This plate closes the motor end of a ball-screw slide and lines up a NEMA 23 stepper (38.1 mm pilot, four M4 screws on a 47.14 mm square, 57 mm body) with the screw. Measured from the screw's axis, it meets the end of an 80 x 20 mm base with four M5 threads at 10 and 30 mm either side and 28 mm below, and holds two 12 mm guide rods, 28 mm either side and 2 mm below, which reach 4 mm past the base's end and have M5 threads in their ends. A 20 mm coupling hub must pass through with the motor, an 80 mm strip sits on the top edge on two M4 screws 60 mm apart, and the rear edge takes an M3 earth screw 8 mm above the axis and an M4 cable clip 18 mm below it; 50 are needed a year.

The rods and the motor must agree, so the 38.2 mm pilot bore and both 12 mm rod seats are cut in one setting in a 6061-T6 plate, 80 x 67 x 10 mm.

The thickness comes from the rod ends: a 4 mm seat leaves 6 mm, enough for a countersunk M5 head about 3 mm deep. The base screws get 5.5 mm counterbores. None of these heads stands proud, because the motor's flange overlaps them. The motor therefore goes on after these screws and comes off before them.

The pilot bore runs right through, so the hub enters with the motor. The motor's four M4 threads also go through. The top edge is 29 mm above the axis, just over the motor's 28.5 mm.

The plate is black anodised, but the earth point is masked, since the oxide would insulate it.

The part in OpenSCAD (millimetres):

```openscad
// Motor plate.

$fn = 96;
eps = 0.01;

function corners(x, y) = [for (c = [[-1, -1], [1, -1], [1, 1], [-1, 1]]) [c[0] * x, c[1] * y]];

// Thread diameter, size
PITCH = [[2, 0.4], [2.5, 0.45], [3, 0.5], [4, 0.7], [5, 0.8], [6, 1.0]];
TAP_DRILL = [[2, 1.6], [2.5, 2.05], [3, 2.5], [4, 3.3], [5, 4.2], [6, 5.0]];
CLEARANCE = [[2.5, 2.9], [3, 3.4], [4, 4.5], [5, 5.5], [6, 6.6]];
COUNTERBORE = [[2.5, 5], [3, 6], [4, 7.5], [5, 9]];
SUNK_HEAD = 2.24;  // ISO 10642: head over thread diameter
RUN_OUT = 2;  // pitches of drilled hole under a blind thread
LEAD_IN = 0.5;
WIDTH = 80;
AXIS_H = 38;
PLATE_T = 10;
BASE_H = 20;
CELL = 20;
CELLS = [for (k = [0:3]) (k - 1.5) * CELL];
BASE_HOLES = [for (x = CELLS) [x, BASE_H / 2 - AXIS_H]];
M5_HEAD_DEPTH = 5.5;
ROD_D = 12;
ROD_SEAT = 4;
RODS = [[-28, -2], [28, -2]];
MOTOR_PILOT = 38.1;
MOTOR_PITCH = 47.14;
MOTOR_HOLES = corners(MOTOR_PITCH / 2, MOTOR_PITCH / 2);
MOTOR_PLATE_H = 67;
PILOT_BORE = MOTOR_PILOT + 0.1;
EARTH_H = 46;
EARTH_TAP = 6.5;
SCREW_ROWS = [-30, 30];
TOP_STRIP_TAP = 11;
CLIP_REACH = 8;
LEAD_WAY_H = BASE_H / 2;
BRANCH_GRIP = 4;
CLIP_TAP = 10;
BRANCH_SCREW = [WIDTH / 2, LEAD_WAY_H + BRANCH_GRIP / 2 + CLIP_REACH - AXIS_H, PLATE_T / 2];
THROUGH = PLATE_T + eps;

// Hole mouths at the points, on a face that is turned from +z by the angles.
module facing(angles, points) {
    for (point = points)
        translate(point) rotate(angles) children();
}

module on_top(points, z) {
    facing([0, 0, 0], [for (p = points) [p[0], p[1], z]]) children();
}

module underneath(points) {
    facing([180, 0, 0], [for (p = points) [p[0], p[1], 0]]) children();
}

module bore(d, depth) {
    translate([0, 0, -depth]) cylinder(h = depth + eps, d = d);
}

// 45 degree cone that widens from r to r + depth at the mouth.
module flare(r, depth) {
    translate([0, 0, -depth]) cylinder(h = depth + eps, r1 = r, r2 = r + depth + eps);
}

module seat(d, depth) {
    bore(d, depth);
    flare(d / 2, LEAD_IN);
}

module tapped(m, depth) {
    bore(m, depth);
    bore(lookup(m, TAP_DRILL), depth + RUN_OUT * lookup(m, PITCH));
}

module counterbored(m, head_depth, depth) {
    bore(lookup(m, CLEARANCE), depth);
    bore(lookup(m, COUNTERBORE), head_depth);
}

module countersunk(m, depth) {
    bore(lookup(m, CLEARANCE), depth);
    flare(m / 2, (SUNK_HEAD - 1) * m / 2);
}

module plate() {
    difference() {
        translate([-WIDTH / 2, -AXIS_H, 0]) cube([WIDTH, MOTOR_PLATE_H, PLATE_T]);

        underneath([[0, 0]]) seat(PILOT_BORE, THROUGH);  // NEMA 23 pilot
        underneath(MOTOR_HOLES) bore(4, THROUGH);
        underneath(BASE_HOLES) counterbored(5, M5_HEAD_DEPTH, THROUGH);
        underneath(RODS) countersunk(5, THROUGH);
        on_top(RODS, PLATE_T) seat(ROD_D, ROD_SEAT);
        facing([-90, 0, 0], [for (x = SCREW_ROWS) [x, MOTOR_PLATE_H - AXIS_H, PLATE_T / 2]])
            tapped(4, TOP_STRIP_TAP);
        facing([0, 90, 0], [[WIDTH / 2, EARTH_H - AXIS_H, PLATE_T / 2]])
            tapped(3, EARTH_TAP);
        facing([0, 90, 0], [BRANCH_SCREW])
            tapped(4, CLIP_TAP);
    }
}

plate();
```
